Underside of a toy robot's left shoe, which shuffles 5.6 mm each way. x runs outward from the toy's centre plane, y back from its waist axis, z up from the floor.
- Two rollers, 9 x 4.6 mm, on loose 2 x 8 mm pins along x, at (30, -18) and (14.6, 14.7), z 4.5. Each has a saw-toothed ring, 7.4 across and 2 wide, at its inner end. They must roll forward and lock when the shoe pushes back.
- Two leg pivots, 3 mm across, y 0 and 11, z 8.4, x 18.8 to 26.2; links between x 21 and 24. They enter from above.
- The upper closes over pins and pivots. Its screw bosses (2.2 mm screws) end at z 5.6, at (35, -29) and (31, 0).
- 3 mm lamp, base at (38.2, -36.9), z 11, under a loose toe cap.
- A castor sweeps radius 10.3 about (0, -30.2).
- The toy, 285 g, may rock back.
- 200,000 a year.

This is an ABS tray, 77 x 38 mm, moulded with a 1.4 mm floor whose underside is 2 mm off the ground. Rollers, pivots and lamp drop in from above, before the upper goes on.

The one-way action comes from loose axles. Each pin lies in a trough 0.65 mm longer than the pin is thick. Moving forward, the roller trails and its teeth pass the pawl with 0.1 mm to spare. When the shoe pushes back, the roller shifts forward in the trough, meets the pawl and locks. Each pawl is 1.8 mm wide and stands at the toothed end only, away from the tread.

Cheeks either side of the links have open slots 3.12 mm wide for the pivots. Screw heads sit in 4.7 mm wells, 0.4 mm above the underside.

A post holds the lamp's flange and is open on one side for the leads. Two ribs stop the toe cap from sliding back.

A 9 mm skid under the heel, 0.4 mm off the floor and 8 mm behind the rear roller, catches the toy when it rocks back.

The part in CadQuery (millimetres):

```python
"""Left sole."""

import math
import cadquery as cq

THIN = 1.4
RIB = 1.2
DRAFT = 0.7
PLAY = 0.15  # a side, between mouldings that slip together
CLEAR_HOLE = 2.5
WELL_D = 4.7
PIN_D = 2.0
LAMP_D = 3
LINK_X = 21
LINK_T = 3
LINK_GAP = 11
ANKLE_Z = 8.4
TRUNNION_D = 3
TRUNNION_L = 2.2
TRUNNION_PLAY = 0.12
SHOE_AT, SHOE_SPLAY = (32.6, -23.5), 22.7
SOLE_LOW, SOLE_TOP, SOLE_EDGE = 2, 8.1, 0.8
SKID_V, SKID_W, SKID_LOW = 50, 9, 0.4  # under the heel: it catches the toy when it rocks back
SOLE = [(0, -25), (9, -22.6), (15.2, -16), (18.2, -6), (19, 6), (17.8, 21), (15, 37), (10.4, 47.5), (0, 52)]
CAP_R = 14.4
CAP_BACK = -11
SHOE_SCREWS, SHOE_SEAT = [(35, -29), (31, 0)], 5.6  # x, y
ROLLERS = [(30, -18), (14.6, 14.7)]  # x, y
ROLLER_D = 9
ROLLER_W = 4.6
AXLE_L = 8
FLOAT = 0.65
RATCHET_D = 7.4
RATCHET_W = 2
PAWL_GAP = 0.1
TOE_LED_V, TOE_LED_Z, TOE_LED_TURN = -14.5, 11, 35  # it stands under the translucent toe cap


def polar(r, angle, at=(0, 0)):
    return (at[0] + r * math.cos(math.radians(angle)), at[1] + r * math.sin(math.radians(angle)))


SOLE_FLOOR = SOLE_LOW + THIN
XY = cq.Plane.XY()
SHOE = cq.Plane((*SHOE_AT, 0), (*polar(1, SHOE_SPLAY), 0), (0, 0, 1))
TOE_LAMP = cq.Plane(SHOE.toWorldCoords((0, TOE_LED_V, TOE_LED_Z)), (*polar(1, SHOE_SPLAY + TOE_LED_TURN), 0), (0, 0, 1))  # the leads leave along its y


def both_sides(half):
    return [*half, *((-x, y) for x, y in reversed(half) if x)]


def block(plane, x0, x1, y0, y1, start, end, draft=0):
    """A block on the plane, from height start up to end; it narrows toward end."""
    return (
        cq.Workplane(plane)
        .workplane(offset=start)
        .center((x0 + x1) / 2, (y0 + y1) / 2)
        .rect(x1 - x0, y1 - y0)
        .extrude(end - start, taper=draft)
    )


def peg(at, d, start, end):
    """A round boss or core pin, d across at its end and wider toward its start."""
    length = abs(end - start)
    return cq.Workplane(obj=cq.Solid.makeCone(
        d / 2 + length * math.tan(math.radians(DRAFT)), d / 2, length,
        cq.Vector(*at, start), cq.Vector(0, 0, math.copysign(1, end - start)),
    ))


def sole_outline(z, inset=0.0):
    outline = cq.Edge.makeSpline([cq.Vector(x, y, 0) for x, y in both_sides(SOLE)], periodic=True)
    points = []
    for k in range(36):
        p, t = outline.positionAt(k / 36), outline.tangentAt(k / 36)
        points.append(cq.Vector(p.x - t.y * inset, p.y + t.x * inset, z))
    wire = cq.Wire.assembleEdges([cq.Edge.makeSpline(points, periodic=True)])
    return wire.moved(cq.Location(SHOE))


def ankle_cheeks():
    return [(LINK_X - PLAY - TRUNNION_L + 0.3, LINK_X - PLAY), (LINK_X + LINK_T + PLAY, LINK_X + LINK_T + PLAY + TRUNNION_L - 0.3)]


axle_z, ankle_top = ROLLER_D / 2, ANKLE_Z + TRUNNION_D / 2 - 0.1

# the rounded edge
edge_spots = [polar(SOLE_EDGE, angle, (0.3 + SOLE_EDGE, SOLE_LOW + SOLE_EDGE)) for angle in (270, 228, 186)]
sole = cq.Workplane(obj=cq.Solid.makeLoft([sole_outline(z, inset) for inset, z in edge_spots]))
rim = sole.faces(">Z").val().outerWire()
sole = sole.union(cq.Workplane(obj=cq.Solid.makeLoft([rim, sole_outline(SOLE_TOP)])))
sole = sole.cut(cq.Workplane(obj=cq.Solid.makeLoft([sole_outline(SOLE_FLOOR, THIN + 0.15), sole_outline(SOLE_TOP, THIN - 0.1)])))

skid_plane = cq.Plane(SHOE.toWorldCoords((0, SKID_V, SOLE_LOW + 1)), SHOE.xDir, (0, 0, -1))
sole = sole.union(cq.Workplane(skid_plane).slot2D(SKID_W, 2).extrude(SOLE_LOW + 1 - SKID_LOW, taper=5))

# the LED's flange sits in a post, which is open toward the leg
lamp_at = (TOE_LAMP.origin.x, TOE_LAMP.origin.y)
leads_plane = cq.Plane(TOE_LAMP.toWorldCoords((0, 2.8, 1.1)), TOE_LAMP.yDir, (0, 0, -1))
sole = (
    sole.union(peg(lamp_at, LAMP_D + 3, SOLE_FLOOR - 0.1, TOE_LED_Z + 1))
    .cut(peg(lamp_at, LAMP_D + 0.9, TOE_LED_Z + 1.1, TOE_LED_Z))
    .cut(cq.Workplane(leads_plane).slot2D(9, LAMP_D + 0.5).extrude(1.1 + 5, taper=0.55))
)

for x0, x1 in ankle_cheeks():  # cradles for the links' trunnions
    sole = sole.union(block(XY, x0, x1, -3.4, LINK_GAP + 3.4, SOLE_FLOOR - 0.1, ankle_top, 0.55))
for y in (0, LINK_GAP):
    sole = sole.cut(
        cq.Workplane("YZ", origin=(LINK_X - 4, y, ANKLE_Z - (TRUNNION_D + TRUNNION_PLAY) / 2 + 5))
        .slot2D(10, TRUNNION_D + TRUNNION_PLAY, 90)
        .extrude(LINK_T + 8)
    )

for x, y in ROLLERS:  # the axle floats in a trough; when the shoe moves back, the ratchet runs under the pawl
    half = AXLE_L / 2 + PLAY
    tip, root, edge = y - RATCHET_D / 2 - PAWL_GAP, y - ROLLER_D / 2 - FLOAT - 0.1, x - (ROLLER_W / 2 + 0.2)
    pawl = [(root - THIN, SOLE_FLOOR - 0.1), (root, SOLE_FLOOR - 0.1), (root, axle_z), (tip, axle_z), (tip, axle_z + 0.2), (tip - 1, axle_z + 1.2), (root - THIN, axle_z + 1.2)]
    sole = (
        sole.union(block(XY, x - half - RIB, x + half + RIB, y - FLOAT - PIN_D / 2 - RIB, y + PIN_D / 2 + RIB + 0.1, SOLE_FLOOR - 0.1, axle_z + PIN_D / 2))
        .cut(block(XY, x - half, x + half, y - FLOAT - PIN_D / 2, y + PIN_D / 2 + 0.02, SOLE_FLOOR - PLAY, SOLE_TOP))
        .cut(block(XY, x - ROLLER_W / 2 - 0.2, x + ROLLER_W / 2 + 0.2, root, y + ROLLER_D / 2 + 3 * PLAY, 0, SOLE_TOP - 1))
        .union(cq.Workplane("YZ", origin=(edge, 0, 0)).polyline(pawl).close().extrude(RATCHET_W - 0.2))
    )

for at in SHOE_SCREWS:
    sole = (
        sole.union(peg(at, WELL_D + 2 * RIB, SOLE_FLOOR - 0.1, SHOE_SEAT))
        .cut(peg(at, WELL_D, SOLE_LOW - 0.1, SHOE_SEAT - THIN))
        .cut(cq.Workplane("XY", origin=(*at, 0)).circle(CLEAR_HOLE / 2).extrude(SOLE_TOP))
    )

for s in (-1, 1):  # stops behind the toe cap
    u0, u1 = sorted((s * (CAP_R - 3), s * (CAP_R - 0.5)))
    sole = sole.union(block(SHOE, u0, u1, CAP_BACK + 0.1, CAP_BACK + 0.1 + THIN, SOLE_FLOOR - 0.1, SOLE_FLOOR + 2.8, DRAFT))

result = sole
```
